We need a support that holds two swivel casters above the floor plate of a 32 kg indoor robot. Take the plate's top face at the robot's centre as datum, y toward the casters, mm.

The plate offers M4 threads at (±144, 120) and (±144, 148). The casters stand at (±75, 160). Their 50 × 50 top plates face up at z = 42, with M4 screws from below on a 38 × 38 pattern, and the wheels sweep 89 mm circles underneath.

On top stand two posts at (±105, 120), each held by an M6 screw from below. Equipment is screwed down with M4 at (±42, 116) and (±42, 174). There is no room for nuts.

If the robot tips onto one pair of casters, each pushes up with 157 N, up to 18 mm off its swivel axis. Quantity: 240 a year.

The casters push up between two rows of fixing screws, so the natural shape is a hat: a flat top, two legs and two feet. It is laser-cut from 4 mm S235, bent four times and powder coated.

The legs stand at x = ±128, which leaves over 6 mm to the swivelling wheels. With 157 N at each caster, 18 mm inward of its axis, the top bends by 157 × 71 = 11,100 N mm. Across a row of two tapped holes the section modulus is 70 × 4² / 6 = 187 mm³, so the stress is 60 MPa, far below the steel's 235.

The top runs from y = 110 to 188 and covers the caster plates, which end at 185. Legs and feet stop at 158, enough for the rear foot screws. The caster and equipment holes are tapped straight into the sheet, with nearly six turns of M4. They are drilled and tapped in a jig after bending, so the bends cannot shift them.

The model, in FreeCAD:

```python
"""Caster bridge. Here z = 0 is the floor, 28 below the plate's top face."""

import math

import FreeCAD as App
import Part
from FreeCAD import Vector

CLEAR = {3: 3.4, 4: 4.5, 5: 5.5, 6: 6.6}


def pair(x, y):
    return [(x, y), (-x, y)]


def corners(x, y, about=(0, 0)):
    return [(about[0] + i * x, about[1] + j * y) for i, j in ((1, 1), (-1, 1), (-1, -1), (1, -1))]


WALL = 3
BAND_Z = (20, 54.5)
BASE_Z = BAND_Z[0] + WALL
BASE_T = 5
BASE_TOP = BASE_Z + BASE_T
CASTER_X = 75
CASTER_Y = 160
CASTER_H = 70
CASTER_HOLE = 19
CASTERS = corners(CASTER_X, CASTER_Y)
BRIDGE_T, BRIDGE_LEG, BRIDGE_HALF, BRIDGE_Y, BRIDGE_TAPER = 4, 128, 152, (110, 158, 188), (118, 104)
BRIDGE_TOP = CASTER_H + BRIDGE_T
BRIDGE_FEET, STANDOFFS = pair(144, 120) + pair(144, 148), corners(105, 120)
DRIVER_Y = 145
DRIVER_HOLES = corners(42, 29, (0, DRIVER_Y))
BRIDGE_TAPS = DRIVER_HOLES + [p for c in CASTERS[:2] for p in corners(CASTER_HOLE, CASTER_HOLE, c)]


def bosses(spots, d, start, end):
    """Upright cylinders from start to end, at spots given by x and y."""
    return [Part.makeCylinder(d / 2, end - start, Vector(x, y, start)) for x, y in spots]


def holes(spots, d, start, end):
    """Cutters for holes from start to end, reaching 1 past each face."""
    return bosses(spots, d, start - 1, end + 1)


def rounded_face(points, radii):
    """Flat face with the given corners, each rounded to its radius; 0 leaves a corner sharp."""
    bends = []
    for i, (p, r) in enumerate(zip(points, radii)):
        a = (points[i - 1] - p).normalize()
        b = (points[(i + 1) % len(points)] - p).normalize()
        half_angle = a.getAngle(b) / 2
        reach = r / math.tan(half_angle)
        middle = p + (a + b).normalize() * (r / math.sin(half_angle) - r)
        bends.append((p + a * reach, middle, p + b * reach))
    edges = []
    for i, (start, middle, end) in enumerate(bends):
        edges.append(Part.LineSegment(bends[i - 1][2], start).toShape())
        if radii[i] > 0:
            edges.append(Part.Arc(start, middle, end).toShape())
    return Part.Face(Part.Wire(edges))


inner, leg, outer = BRIDGE_Y

# Folded sheet: x, z and corner radius of the right half; the inside radius is one thickness
leg_out, leg_in = BRIDGE_LEG + BRIDGE_T / 2, BRIDGE_LEG - BRIDGE_T / 2
section = [
    (leg_out, BRIDGE_TOP, 2 * BRIDGE_T),
    (leg_out, BASE_TOP + BRIDGE_T, BRIDGE_T),
    (BRIDGE_HALF, BASE_TOP + BRIDGE_T, 0),
    (BRIDGE_HALF, BASE_TOP, 0),
    (leg_in, BASE_TOP, 2 * BRIDGE_T),
    (leg_in, CASTER_H, BRIDGE_T),
]
section += [(-x, z, r) for x, z, r in section[::-1]]
sheet = rounded_face([Vector(x, 0, z) for x, z, r in section], [r for x, z, r in section])
bridge = sheet.extrude(Vector(0, outer + 1, 0))

# Outline seen from above
half = [(BRIDGE_HALF, inner), (BRIDGE_HALF, leg), (BRIDGE_TAPER[0], leg), (BRIDGE_TAPER[1], outer)]
points = half + [(-x, y) for x, y in half[::-1]]
outline = rounded_face([Vector(x, y, 0) for x, y in points], [4] * len(points))
bridge = bridge.common(outline.extrude(Vector(0, 0, BRIDGE_TOP + 1)))

bridge = bridge.cut(
    holes(BRIDGE_FEET, CLEAR[4], BASE_TOP, BASE_TOP + BRIDGE_T)
    + holes(STANDOFFS[:2], CLEAR[6], CASTER_H, BRIDGE_TOP)
    + holes(BRIDGE_TAPS, 4, CASTER_H, BRIDGE_TOP)
)

result = bridge.removeSplitter()
Part.show(result)
```
